A copy holder stands at the front of a bench machine, and this socket carries its post. Datum: middle of the socket's back, at its underside; z up, in mm.

- Post: 13 in diameter, with a stop collar 20 across that rests on top. It drops in from above and lifts out by hand, and may lean by 2° at most.
- Wall behind: steel plate, 3 thick, with M3 threads at x = ±16.5, z = 18. Screws go in from the front.
- Load: 0.5 kg of holder and paper, 200 in front of the post.
- It may stand out from the wall by 50 at most. No screw heads standing proud.
- 100 a year.

The lean settles the height. A 14 mm hole lets the 13 mm post drop in freely, and over 36 mm of depth that 1 mm of play allows 1.6°. The hole goes right through, so dirt falls out.

The block is 44 mm square in plan, milled from aluminium and anodised. The hole stands 29 mm from the wall.

With the load 229 mm from the wall, 5 N gives 1,145 N mm. The screws sit 18 mm above the lower edge, so they share 64 N, which M3 threads in 3 mm steel carry easily.

Screws through the full 44 mm would be long and thin. Instead, 6.5 mm pockets run in from the front and leave 12 mm under the heads, so short M3 screws do and their heads are hidden. Each pocket keeps 6 mm of metal to the post's hole.

CAD program (build123d, mm):

```python
"""Holed block."""

from collections import namedtuple
from build123d import *

LEFT, RIGHT = FRONT, REAR = BOTH = (-1, 1)
LEAD_IN = 0.4
HOLDER = (44, 44, 36)
HOLDER_HOLE = 14
HOLDER_HOLE_Y = -29
HOLDER_PITCH = 33
HOLDER_SCREW_Z = 18
HOLDER_GRIP = 12  # left under its screws' heads
Thread = namedtuple("Thread", "pitch clear counterbore key cap button flats nut")
METRIC = {2.5: Thread(0.45, 2.9, 5, 2, 4.5, 4.7, 5, 2), 3: Thread(0.5, 3.4, 6.5, 2.5, 5.5, 5.7, 5.5, 2.4), 4: Thread(0.7, 4.5, 8, 3, 7, 7.6, 7, 3.2),
          5: Thread(0.8, 5.5, 10, 4, 8.5, 9.5, 8, 4.7), 6: Thread(1, 6.6, 11, 5, 10, 10.5, 10, 5.2)}
SUNK_HEAD = 2.24  # ISO 10642, times the thread
Holes = namedtuple("Holes", "kind size face level points depth recess", defaults=[0])
WAYS = {"+X": (1, 0, 0), "-X": (-1, 0, 0), "+Y": (0, 1, 0), "-Y": (0, -1, 0), "+Z": (0, 0, 1), "-Z": (0, 0, -1)}
DOWNWARD = (Align.CENTER, Align.CENTER, Align.MAX)


def facing(way, x=0, y=0, z=0):
    """A place whose z looks that way."""
    return Plane((x, y, z), x_dir=(1, 0, 0) if way[1] == "Z" else (0, 0, 1), z_dir=WAYS[way]).location


def grid(a, b, centre=(0, 0)):
    return [(centre[0] + i * a / 2, centre[1] + j * b / 2) for i in (BOTH if a else (0,)) for j in (BOTH if b else (0,))]


def mouths(row):
    k = "XYZ".index(row.face[1])
    return [facing(row.face, *p[:k], row.level, *p[k:]) for p in row.points]


def drill(holes):
    for row in holes.values():
        d = METRIC[row.size].clear if row.kind in ("clear", "sunk", "counterbored") else row.size
        rim = {"sunk": SUNK_HEAD * row.size + 2 * row.recess, **dict.fromkeys(("reamed", "dowel", "seat"), d + 2 * LEAD_IN)}.get(row.kind)
        with Locations(*mouths(row)):
            Cylinder(d / 2, row.depth, align=DOWNWARD, mode=Mode.SUBTRACT)
            if row.kind == "tapped":
                pitch = METRIC[row.size].pitch
                Cylinder((d - pitch) / 2, row.depth + 2 * pitch, align=DOWNWARD, mode=Mode.SUBTRACT)
            if row.kind == "dowel":  # the drill goes deeper than the reamer
                Cylinder(d / 2 - 0.1, row.depth + 1, align=DOWNWARD, mode=Mode.SUBTRACT)
            if row.kind == "counterbored":
                Cylinder(METRIC[row.size].counterbore / 2, row.recess, align=DOWNWARD, mode=Mode.SUBTRACT)
            if rim:
                Cone(d / 2, rim / 2, (rim - d) / 2, align=DOWNWARD, mode=Mode.SUBTRACT)


def rect(xs, ys, r=0, mode=Mode.ADD):
    """A rectangle between two pairs of coordinates."""
    w, h = abs(xs[1] - xs[0]), abs(ys[1] - ys[0])
    with Locations((sum(xs) / 2, sum(ys) / 2)):
        RectangleRounded(w, h, r, mode=mode) if r else Rectangle(w, h, mode=mode)


def about(width, middle=0):
    return middle - width / 2, middle + width / 2


HOLDER_HOLES = {"upright": Holes("drilled", HOLDER_HOLE, "+Z", HOLDER[2], [(0, HOLDER_HOLE_Y)], HOLDER[2]),
                "heads": Holes("pocket", METRIC[3].counterbore, "-Y", -HOLDER[1], grid(HOLDER_PITCH, 0, (0, HOLDER_SCREW_Z)), HOLDER[1] - HOLDER_GRIP),
                "screws": Holes("clear", 3, "-Y", -HOLDER_GRIP, grid(HOLDER_PITCH, 0, (0, HOLDER_SCREW_Z)), HOLDER_GRIP)}
holes = HOLDER_HOLES

with BuildPart() as block:
    with BuildSketch():
        rect(about(HOLDER[0]), (-HOLDER[1], 0), 1)
    extrude(amount=HOLDER[2])
    drill(holes)

result = block.part
```
